- Closes the underside of a small classroom robot and carries its four wheel drives. 100 a year, indoors.
- Datum: middle of the body's foot, x forward, y left.
- Body above: foot 164 x 125 mm, corners R5, sides leaning in 2.1° going up. M3 threads at (±68, ±49); two 4.6 mm holes, 4 deep, at (±73, 44).
- Battery pack: held from below by an M3 screw at (21.5, -6.5).
- Four aluminium motor brackets lie against the underside, which may be up to 12 mm below the foot. Their M3 screws, at x ±48.5 and ±64.5, y ±20 and ±33, reach 7.5 mm up.
- Each wheel can put 0.9 N m into its bracket.
- Four 4 mm motor leads run rearward near y = ±5 and must not hang down. Their plugs, 5.7 mm thick, go up through the body's 28 x 7 mm slot, long side across, at x = -68.

The plate is all hole pattern and no fine surface, so I print it in PLA on its underside. It continues the body's lean, so the two read as one block.

Thickness follows from the bracket screws. They reach 7.5 mm up, and 10 mm keeps their tips off the body. Each has a 4 mm hole for a melted-in M3 insert. A wheel's 0.9 N m over screws 16 mm apart is about 28 N on each of two, which is light for an insert.

The body and pack screws are countersunk, with their heads 2 mm inside the underside. The 90° cones print without support. Their holes are 3.6 mm, because the corner screws lie far apart in two prints. Two 4 mm pegs, both on the left, let the plate fit one way round only.

The lead slot repeats the body's 28 x 7 mm and opens to 31 x 10 mm below, to guide the plugs in. Two curved tunnels take cable ties that hold the leads up against the plate.

The part in CadQuery (millimetres):

```python
"""Base plate. The origin is the middle of its underside, 10 mm below the body's foot; x points forward, y left and z up."""

import math
import cadquery as cq

SLIP = 0.2  # gap a side between printed pieces
LEAD_IN = 0.4
M3_INSERT_D = 4
SINK_D, SINK_DEPTH = 6.9, 2  # ISO 10642 M3 head
DOWEL_D, DOWEL_H = 4, 3  # printed locating pegs
TIE_W, TIE_T, ANCHOR_R = 2.5, 1, 4  # cable ties and the bars that they pass round
GEARBOX_X, GEARBOX_Y = 38.5, 53  # middle of its outer face
FLANGE_HOLES_X, FLANGE_HOLES_Y = (10, 26), (20, 33)  # from the gearbox's middle and face; either end of the flange may be used
BASE_Z = 59
BASE_T = 10
BODY_Z = BASE_Z + BASE_T
BODY_L, BODY_W, LEAN = 164, 125, 2.1  # at the body's foot
CORNER_R, BASE_CORNER_R = 5, 2.5
CORNER_SCREWS = (136, 98)
CORNER_CLEAR = 3.6
CORNER_DOWELS = [(73, 44), (-73, 44)]  # both on one side, so that the plate fits one way round only
LEAD_SLOT_X, LEAD_SLOT_L, LEAD_SLOT_W, LEAD_SLOT_R = -68, 28, 7, 1.5  # passes a motor's plug, 5.7 thick
MOTOR_TIE_X, MOTOR_TIE_Y = -41.4, 5.1  # under the base plate, one tie for the two leads of each side
PACK_X, PACK_Y = 21.5, -6.5
SLOPE = math.tan(math.radians(LEAN))


def plan(z):
    """Length and width of the tapered block at height z."""
    return BODY_L - 2 * SLOPE * (z - BODY_Z), BODY_W - 2 * SLOPE * (z - BODY_Z)


def corners(length, width):
    return [(sx * length / 2, sy * width / 2) for sx in (1, -1) for sy in (1, -1)]


def sunk_hole(depth, d):
    """Clearance for an M3 countersunk screw whose head lies below the face."""
    return (
        cq.Workplane("XZ")
        .polyline([
            (0, 0),
            (SINK_D / 2, 0),
            (SINK_D / 2, SINK_DEPTH),
            (d / 2, SINK_DEPTH + (SINK_D - d) / 2),
            (d / 2, depth),
            (0, depth),
        ])
        .close()
        .revolve(360, (0, 0, 0), (0, 1, 0))
    )


def tie_tunnel():
    """The way for a cable tie round a bar that lies along x in an underside."""
    width, height = TIE_W + 4 * SLIP, TIE_T + 4 * SLIP
    return (
        cq.Workplane("XY")
        .moveTo(0, ANCHOR_R + height / 2)
        .rect(width, height)
        .revolve(180, (0, 0, 0), (1, 0, 0))
    )


def tapered_block(z, height, foot_r=CORNER_R):
    foot = cq.Sketch().rect(*plan(z)).vertices().fillet(foot_r)
    top = cq.Sketch().rect(*plan(z + height)).vertices().fillet(CORNER_R)
    return (
        cq.Workplane("XY")
        .placeSketch(foot, top.moved(cq.Location(cq.Vector(0, 0, height))))
        .loft(ruled=True)
    )


def at_each(points, tool):
    """The tool, repeated at each point of the underside."""
    return cq.Workplane("XY").pushPoints(points).eachpoint(lambda loc: tool.val().moved(loc))


WHEELS = {"front left": (1, 1), "front right": (1, -1), "rear left": (-1, 1), "rear right": (-1, -1)}
BRACKET_SCREWS = [(sx * (GEARBOX_X + x), sy * (GEARBOX_Y - y)) for sx, sy in WHEELS.values() for x in FLANGE_HOLES_X for y in FLANGE_HOLES_Y]
MOTOR_TIES = [(MOTOR_TIE_X, side * MOTOR_TIE_Y) for side in (1, -1)]

lead_slot = cq.Workplane("XY").center(LEAD_SLOT_X, 0).slot2D(LEAD_SLOT_L, LEAD_SLOT_W, 90).extrude(BASE_T)
lead_slot_mouth = cq.selectors.BoxSelector(
    (LEAD_SLOT_X - LEAD_SLOT_W, -LEAD_SLOT_L, -1),
    (LEAD_SLOT_X + LEAD_SLOT_W, LEAD_SLOT_L, 1),
)
inserts = cq.Workplane("XY").pushPoints(BRACKET_SCREWS).circle(M3_INSERT_D / 2).extrude(BASE_T)

# locating pegs with a lead-in
dowels = (
    cq.Workplane("XY", origin=(0, 0, BASE_T))
    .pushPoints(CORNER_DOWELS)
    .circle(DOWEL_D / 2)
    .extrude(DOWEL_H)
    .faces(">Z")
    .edges()
    .chamfer(LEAD_IN)
)

base = (
    tapered_block(BASE_Z, BASE_T, BASE_CORNER_R)
    .cut(lead_slot)
    .faces("<Z")
    .edges(lead_slot_mouth)
    .chamfer(LEAD_SLOT_R)
    .cut(at_each(corners(*CORNER_SCREWS) + [(PACK_X, PACK_Y)], sunk_hole(BASE_T, CORNER_CLEAR)))
    .cut(inserts)
    .cut(at_each(MOTOR_TIES, tie_tunnel()))
    .union(dowels)
)

result = base
```
